The back half of a toy robot's legs and torso, which is also the link that lifts its chest. 200,000 a year.

Datum: knee axis; x from the middle, f forward, u up; mm.

- Knee: a steel hexagon pin, 3.5 across flats, drives both legs with up to 0.4 N m. It enters from the left. The gearbox fills x ±11.7 up to u 15.5; fixed cheeks stand at x ±26.6.
- Neck: 2 mm pins at f 0, u 105, carry the chest's rails, whose inner faces are at x ±16.5.
- Two more 2 mm pins at f 4.5, u 100.9, work push rods at x ±19 to ±21.
- The folded head lies between the neck joints, x ±8.7. It reaches forward to f 12 at u 83, and to f 18 at its chin, u 89.
- A front shell meets this part at f 5.5. Its screw bosses end at f 1.5, at (x ±19, u 14) and (x ±9, u 56); screws 2.2 x 6.5, from behind.
- Folded, the rails rest on its back at f 3, u 72.7 to 76.
- Drops, indoor use.

The front shell closes this part, so it can be an open tray with 1.5 mm walls. Together they make a hollow body that is light to lift. ABS suits the drops. The tray is drawn to the back, with slides from both sides for the cross holes.

Each leg is 13.8 mm wide and fits between gearbox and cheek. Two 2.8 mm lugs in each leg carry the hexagon hole, so four lugs share the 0.4 N m. The hole is 3.45 mm across flats for a press fit, with a conical mouth on the left where the pin enters.

Above the torso two posts, about 3.1 mm thick at the neck pins, hold the neck and push-rod pins in 1.97 mm holes. They stop about 0.7 mm short of the chest's rails. A bar straight across would hit the folded head, so a frame joins the posts at f 14.2 to 16: its sides stand beside the head, and its bar passes under the chin at u 81.1 to 82.7.

The back is stepped, with a flat at f 3 for the rails. Screw heads sit in cups sunk from behind. Ribs on the thighs are moulded in.

The model, in build123d:

```python
"""Leg frame, in the car's axes: x to the left, y to the back, z up from the floor. The knee axis is at y -52, z 41, so f = -52 - y and u = z - 41."""

from functools import cache
from math import atan2, cos, degrees, radians, sin, tan
from build123d import *

ADD, CUT, KEEP = Mode.ADD, Mode.SUBTRACT, Mode.INTERSECT
WALL = 1.5
DRAFT = 1
CORE_DRAFT = 0.6
GAP = 0.2
CLEAR_D = 2.5
CUP_D = 7.4
WELL_D = 4.9
TIGHT_D = 1.97
LEAD_IN = 0.3
GRIP = 0.05
LINK_L, STROKE = 105, 96
KNEE = (-52, 41)
NECK = (KNEE[0], KNEE[1] + LINK_L)
NECK_CRANK_R = 6.1
HEX_AF = 3.5
SECTOR_CORE_D = 4.4
HEX_FUNNEL = 1
SEAM_Y, LEG_X, LUG_T, NECK_X = -57.5, (12.1, 25.9), 3, (12.5, 16)
LEG_FRAME = [(0, 72), (7, 72, 2), (12.1, 64, 2), (12.1, 32), (25.9, 32), (25.9, 63.5, 1), (24.2, 66, 1), (20.5, 81, 1), (18.7, 84, 1), (18.7, 116, 1), (16, 121), (8.6, 121), (8.6, 115, 1), (0, 115)]
FLANK_RIBS = [(23.8, 67.6, 1.6, 0.6), (22.9, 71.2, 1.6, 0.6), (22, 74.8, 1.6, 0.6), (21, 79, 3, 1.1)]  # on the thighs' sides: x, z, width, height
LEG_BACK = [(-60, 30), (-52, 30), (-45, 38.5, 2), (-45, 62, 1), (-42, 66, 1), (-42.5, 80, 1), (-48, 85, 1), (-48, 103, 1), (-55, 108, 1), (-55, 125), (-60, 125)]
NECK_SIDE = [(-55, 116), (-55, 138, 2), (-49.6, 143.5, 2), (-49.6, 148.4, 2.3), (-54, 148.4, 2.6), (-55.6, 145), (-60, 142, 2), (-68, 129.4, 2), (-68, 122.1), (-57.5, 121.05), (-57.5, 116)]
NECK_RIB, NECK_RIB_X = [(-48.8, 101.3), (-48.8, 102.6), (-55.7, 107.6), (-55.7, 122.6), (-64.8, 122.6), (-64.8, 114), (-61.5, 106), (-58, 101.3)], (12.6, 14.8)
NECK_FRAME, NECK_FRAME_Y = [(0, 122.1), (14, 122.1), (14, 129.4), (10.3, 129.4), (10.3, 123.7), (0, 123.7)], (-68, -66.2)
TORSO_SCREWS = [(19, 55), (9, 97)]
TORSO_SEAT = -53.5


def spot(way, u, v, level):
    """The point (u, v) of an outline that lies across that way, at a level along it."""
    return Vector({"x": (level, u, v), "y": (u, level, v), "z": (u, v, level)}[way])


def polar(centre, radius, angle):
    return centre[0] + radius * cos(radians(angle)), centre[1] + radius * sin(radians(angle))


def bearing(a, b):
    """The direction from a to b, in degrees."""
    return degrees(atan2(b[1] - a[1], b[0] - a[0]))


def other(points):
    """The same corners on the -x side."""
    return [(-p[0], *p[1:]) for p in points]


def whole(half):
    """A symmetric outline, or cloud of corners, from its +x half."""
    straight = [p for p, q in ((half[0], half[1]), (half[-1], half[-2])) if p == (0, q[1])]
    return [p for p in half if p not in straight] + [p for p in other(half)[::-1] if p[0]]


def rect(u0, u1, v0, v1, radius=0):
    return [(u0, v0, radius), (u1, v0, radius), (u1, v1, radius), (u0, v1, radius)]


def turning(points):
    """1 if the outline runs anticlockwise, else -1."""
    return 1 if sum(a[0] * b[1] - a[1] * b[0] for a, b in zip(points, points[1:] + points[:1])) > 1e-9 else -1


def inset(points, by):
    """The outline with its sides moved inward, all by one distance or each by its own."""
    count, sense, moved = len(points), turning(points), []
    by = by if isinstance(by, list) else [by] * count
    for k, corner in enumerate(points):
        (ax, ay), (bx, by_) = (polar((0, 0), sense, bearing(p, q) + 90) for p, q in ((points[k - 1], corner), (corner, points[(k + 1) % count])))
        bend = ax * by_ - ay * bx
        if abs(bend) < 0.3 and ax * bx + ay * by_ > 0:
            reach = (by[k - 1] + by[k]) / 2 / (1 + ax * bx + ay * by_)
            du, dv = (ax + bx) * reach, (ay + by_) * reach
        else:
            du, dv = (by[k - 1] * by_ - by[k] * ay) / bend, (by[k] * ax - by[k - 1] * bx) / bend
        radius = corner[2] if len(corner) > 2 else 0
        moved.append((corner[0] + du, corner[1] + dv, radius and max(radius - by[k] * (1 if bend * sense > 0 else -1), 0.3)))
    return moved


def outline(way, points, level):
    """The face inside an outline, with its corners rounded."""
    corners, runs = [spot(way, p[0], p[1], level) for p in points], []
    for k, corner in enumerate(corners):
        back, on = corners[k - 1] - corner, corners[(k + 1) % len(corners)] - corner
        half = radians(back.get_angle(on)) / 2
        leg = min((points[k][2] if len(points[k]) > 2 else 0) / tan(half), 0.49 * back.length, 0.49 * on.length)
        crown = (back.normalized() + on.normalized()).normalized() * (leg * (1 - sin(half)) / cos(half)) if leg > 0.01 else None
        runs.append([corner + back.normalized() * leg, corner + crown, corner + on.normalized() * leg] if crown else [corner])
    arcs = [[Edge.make_three_point_arc(*run)] if len(run) > 1 else [] for run in runs]
    return Face(Wire([edge for k, run in enumerate(runs) for edge in (*arcs[k], Edge.make_line(run[-1], runs[(k + 1) % len(runs)][0]))]))


def sides(solid, both):
    return [solid, solid.mirror(Plane.YZ)] if both else [solid]


def prism(way, points, start, end, draft=DRAFT):
    """An outline drawn out from one level to another, narrowing by its draft."""
    pull = spot(way, 0, 0, end - start)
    solid = Solid.extrude(outline(way, points, start), pull)
    walls = [face for face in solid.faces() if abs(face.normal_at().dot(pull.normalized())) < 0.5]
    return solid.draft(walls, Plane(spot(way, 0, 0, start), z_dir=pull), draft) if draft else solid


def pad(way, points, start, end, draft=DRAFT, mode=ADD, both=False):
    add(sides(prism(way, points, start, end, draft), both), mode=mode)


def rod(way, place, d, start, end, draft=0):
    """A round bar from one level to another, narrowing by its draft."""
    plane, length = Plane(spot(way, *place, start), z_dir=spot(way, 0, 0, end - start)), abs(end - start)
    return Solid.make_cone(d / 2, d / 2 - length * tan(radians(draft)), length, plane) if draft else Solid.make_cylinder(d / 2, length, plane)


def core(way, place, d, mouth, end, draft=0, lead_in=LEAD_IN):
    """The room in a round hole, with its lead-in."""
    hole = rod(way, place, d, mouth, end, draft)
    return hole.fuse(rod(way, place, d + 2 * lead_in, mouth, mouth + lead_in * 1.2 * (1 if end > mouth else -1), 45)) if lead_in else hole


def boss(way, places, d, start, end, draft=-DRAFT, mode=ADD, both=False):
    """Round bosses, d across at their free end (start), growing toward their root."""
    add([solid for place in places for solid in sides(rod(way, place, d, start, end, draft), both)], mode=mode)


def bore(way, places, d, mouth, end, draft=0, both=False, lead_in=LEAD_IN):
    """Cored holes with a lead-in at the mouth."""
    add([solid for place in places for solid in sides(core(way, place, d, mouth, end, draft, lead_in), both)], mode=CUT)


NECK_CRANK = polar(NECK, NECK_CRANK_R, -90 - STROKE / 2)


@cache
def make_leg_frame():
    deepest = max(p[0] for p in LEG_BACK) + 1
    plate, outer = NECK_X
    with BuildPart() as frame:
        # A tray that is open to the front and stepped at the back
        pad("y", whole(LEG_FRAME), SEAM_Y, deepest, CORE_DRAFT)
        for x, z, width, height in FLANK_RIBS:
            pad("y", [(x - 1, z - width / 2), (x + height, z - width / 2 + 0.2), (x + height - 0.2, z + width / 2), (x - 1, z + width / 2)], SEAM_Y, deepest, CORE_DRAFT, both=True)
        pad("x", LEG_BACK, -30, 30, 0, KEEP)
        hollow = prism("y", inset(whole(LEG_FRAME), WALL), SEAM_Y - 0.1, deepest, CORE_DRAFT).intersect(prism("x", inset(LEG_BACK, WALL), -30, 30, 0)).solid()
        lugs = [prism("y", rect(x - LUG_T, x + LUG_T, 30, KNEE[1] + 4), deepest, SEAM_Y - 1, CORE_DRAFT) for x in (*LEG_X, *(-x for x in LEG_X))]
        cups = [solid for place in TORSO_SCREWS for solid in sides(rod("y", place, CUP_D - 0.4, TORSO_SEAT, deepest, -DRAFT), True)]
        add(hollow.cut(*lugs, *cups), mode=CUT)
        # Neck posts, and the frame that joins them in front
        blade = prism("x", NECK_SIDE, plate, outer + 1, 0).intersect(prism("y", rect(plate, outer, 100, 160), -70, -45, CORE_DRAFT)).solid()
        rib = prism("x", NECK_RIB, plate, outer, 0).intersect(prism("y", rect(*NECK_RIB_X, NECK_RIB[0][1], 125), NECK_RIB[0][0], -66, CORE_DRAFT)).solid()
        add([*sides(blade, True), *sides(rib, True)])
        pad("y", whole(NECK_FRAME), *NECK_FRAME_Y, 0)
        boss("y", TORSO_SCREWS, WELL_D - GAP, TORSO_SEAT + WALL, deepest, -DRAFT, CUT, both=True)
        bore("y", TORSO_SCREWS, CLEAR_D, SEAM_Y, deepest, both=True, lead_in=0)
        bore("x", [NECK, NECK_CRANK], TIGHT_D, outer, plate, both=True, lead_in=0)
        extrude(hexagon(Plane.YZ.offset(-30).shift_origin((-30, *KNEE)), HEX_AF - GRIP), 60, dir=(1, 0, 0), mode=CUT)
        add(hex_mouth(), mode=CUT)
    return frame.part


def hexagon(plane, across_flats):
    with BuildSketch(plane) as section:
        RegularPolygon(across_flats / 2, 6, major_radius=False)
    return section.sketch


def hex_mouth():
    """The lead-in where the lift axle enters the left leg."""
    return rod("x", KNEE, SECTOR_CORE_D + 2 * GAP, LEG_X[1] + 0.1, LEG_X[1] + 0.1 - HEX_FUNNEL, 45)


result = make_leg_frame()
```
